- Turned by a servo, it swings one finger of a gripper. It also drives a second crank the opposite way at the same speed, so that both fingers move alike.
- Datum: the servo's axis. The second crank's axis is 27 mm to the left.
- The servo's disc has M2 threads at 8 mm radius, on opposite sides. Its centre screw is 5.7 mm across and stands 1 mm proud.
- The finger turns on an M3 screw 31 mm from the axis. With the gripper shut, it lies 1.5° left of straight up. A guide link, about 8 mm to the left of the crank and nearly parallel to it, holds the finger's angle.
- Opening turns the crank 60° to the right.
- The fingertip shows seven times the play at this screw.
- Stall torque 1.0 N m, all of which may pass to the second crank.
- Thickness: up to 2.5 mm. 1,500 a year.

Equal speed at 27 mm centres means two equal gears of 27 mm pitch diameter. I take module 1.5 with 18 teeth to the full circle, coarse enough to cut by laser with the arm in one piece.

Only seven teeth are needed. At 20° spacing they cover the 60° of travel, with one to spare at the shut end and two at the open end. Each is thinned by 0.2 mm so that cut flanks do not bind.

The material is 2 mm aluminium 5052-H32. The teeth have no root fillet, so I reckon one as a plain beam, 2.2 mm thick at the root and 3.4 mm high. With the full torque on its tip, 1.0 / 0.015 = 67 N, and 6 x 67 x 3.4 / (2 x 2.2²) = 141 MPa, 73% of its yield of 193 MPa. It holds at stall, with a margin of 1.4.

The arm is 9.5 mm wide. Its pivot hole is reamed to 3.03 mm, since the tip magnifies play. A 7 mm hole clears the centre screw, and two M2 screws in line with the arm drive the crank. It is tumbled and anodised black.

The part in FreeCAD (millimetres):

```python
"""Drive crank."""

import math
import FreeCAD as App
import Part
from FreeCAD import Vector

M2_HOLE = 2.2
DISC_HOLES = 16
ALU = 2
MODULE, GEAR_TEETH, BACKLASH = 1.5, 18, 0.2
GEAR_X = MODULE * GEAR_TEETH / 2
GEAR_ROOT, GEAR_TIP = GEAR_X - 1.25 * MODULE, GEAR_X + MODULE
CRANK_L, CRANK_W, CRANK_LEAN = 31, 9.5, 1.5  # crank and guide stand nearly parallel, so that the tips close at a steady rate
PIVOT_HOLE = 3.03  # reamed on M3 screws: crank and guide lie so close that each tip shows seven times a link's play
Z = Vector(0, 0, 1)


def polar(r, degrees):
    return Vector(r * math.cos(math.radians(degrees)), r * math.sin(math.radians(degrees)), 0)


CRANK_END = polar(CRANK_L, 90 + CRANK_LEAN)


def gear_tooth():
    """One tooth about +x. Its flanks are arcs through three points of the 20 degree involute."""
    base = GEAR_X * math.cos(math.radians(20))
    involute = lambda r: math.degrees(math.tan(math.acos(base / r)) - math.acos(base / r))
    half = lambda r: 90 / GEAR_TEETH - math.degrees(BACKLASH / 2 / GEAR_X) + involute(GEAR_X) - involute(r)
    flank = lambda way: [polar(r, way * half(r)) for r in (base, (GEAR_X + GEAR_TIP) / 2 - 0.4, GEAR_TIP)]
    root = lambda way: polar(GEAR_ROOT - 1, way * half(base))
    low, high = flank(-1), flank(1)
    edges = [
        Part.Arc(*low).toShape(),
        Part.LineSegment(low[2], high[2]).toShape(),
        Part.Arc(*reversed(high)).toShape(),
    ]
    edges += Part.makePolygon([high[0], root(1), root(-1), low[0]]).Edges
    return Part.Face(Part.Wire(edges)).extrude(Z * ALU)


def crank_arm():
    """The arm from the gear's centre to its round end, leaning from +y."""
    w = CRANK_W / 2
    edges = Part.makePolygon([Vector(-w, CRANK_L, 0), Vector(-w, 0, 0), Vector(w, 0, 0), Vector(w, CRANK_L, 0)]).Edges
    edges.append(Part.Arc(Vector(w, CRANK_L, 0), Vector(0, CRANK_L + w, 0), Vector(-w, CRANK_L, 0)).toShape())
    arm = Part.Face(Part.Wire(edges)).extrude(Z * ALU)
    return arm.rotated(Vector(0, 0, 0), Z, CRANK_LEAN)


def crank_body(first_tooth):
    """The crank's arm points along +y, leaning toward its teeth, which face -x."""
    step = 360 / GEAR_TEETH
    # the disc's seam lies under the first tooth
    disc = Part.makeCylinder(GEAR_ROOT, ALU).rotated(Vector(0, 0, 0), Z, first_tooth)
    tooth = gear_tooth()
    teeth = [tooth.rotated(Vector(0, 0, 0), Z, first_tooth + i * step) for i in range(7)]
    body = disc.multiFuse([crank_arm()] + teeth).removeSplitter()
    holes = [Part.makeCylinder(PIVOT_HOLE / 2, ALU, CRANK_END)]
    holes += [Part.makeCylinder(M2_HOLE / 2, ALU, polar(DISC_HOLES / 2, 90 + CRANK_LEAN + a)) for a in (0, 180)]
    return body.cut(holes)


crank = crank_body(160).cut(Part.makeCylinder(3.5, ALU))

result = crank
Part.show(result)
```
